An intermediate gear hangs under the roof of a robot's gear housing, and we need the fixed post it turns on. Take the roof's machined boss face as the datum. A 25 H7 seat goes 22 mm up from it, with an M8 thread, 18 deep, in the seat's floor.

Below the face come two 6005 bearings (25 bore, 12 wide, inner ring 32 outside) with a 6 mm spacer between them, 30 mm in all. Their inner rings stand still and must not drop; the outer rings turn with the gear. The next part of the machine begins 25 mm below this stack.

Both tooth forces push the same way, so the post carries up to 4.9 kN sideways, centred 15 mm below the face. It must go in from below, after the gear. Grease all round, 300 a year.

Everything goes in from below, so this is a headed pin with one long M8 screw through its middle. The shank is 24.99 mm in diameter and 51 long: 30 for the bearings and spacer, 21 in the 22 mm seat. A 52 mm shank would leave nothing to spare: each bearing may be 0.12 mm under its 12 mm width, so the shank could meet the seat's floor first and leave the inner rings up to 0.24 mm loose. Ordinary length tolerances on shank (±0.3), seat (±0.2) and spacer (±0.1) can add 0.6 mm. The 1 mm gap over the shank covers all 0.84 mm, so that the screw clamps the rings between the head and the boss face.

The load bends it most at the mouth of the seat: 4.9 kN × 15 mm = 73 N·m. With a 9 mm hole through a 25 mm shank that gives about 49 MPa, which is light for 42CrMo4, so the shank needs no hardening.

The head is 31 mm across. That supports the lower inner ring, which is 32 outside, and stays clear of the turning outer ring. It is 4 mm thick, so with the screw's 8 mm head it takes 12 of the 25 mm below.

All faces are round about one axis, so it is turned and drilled through. Blackening is enough in grease.

CAD program (CadQuery, mm):

```python
"""Idler shaft. z = 0 is the head's upper face, 30 mm below the roof's boss face; z points up into the seat."""

import cadquery as cq

CLEAR = {3: 3.4, 4: 4.5, 5: 5.5, 6: 6.6, 8: 9, 10: 11, 12: 13.5, 16: 17.5, 20: 22}
LEAD_IN = 0.8

IDLER_SEAT = (25, 22)
IDLER_BEARING = (25, 47, 12)  # 6005
SWING_IDLER_WIDTH = 30
IDLER_GAP = 1  # left under the seat's floor, so that the screw clamps the inner rings
IDLER_TOP, IDLER_HEAD = SWING_IDLER_WIDTH + IDLER_SEAT[1] - IDLER_GAP, 4

head = (
    cq.Workplane("XY")
    .circle(31 / 2)
    .extrude(-IDLER_HEAD)
    .edges("%CIRCLE")
    .chamfer(LEAD_IN)
)
shaft = (
    cq.Workplane("XY")
    .circle((IDLER_BEARING[0] - 0.01) / 2)
    .extrude(IDLER_TOP)
    .faces(">Z")
    .edges()
    .chamfer(LEAD_IN)
)

result = (
    head.union(shaft)
    .faces(">Z")
    .workplane(origin=(0, 0, 0))
    .hole(CLEAR[8])
    .edges("%CIRCLE")
    .edges(cq.selectors.RadiusNthSelector(0))
    .chamfer(LEAD_IN)
)
```
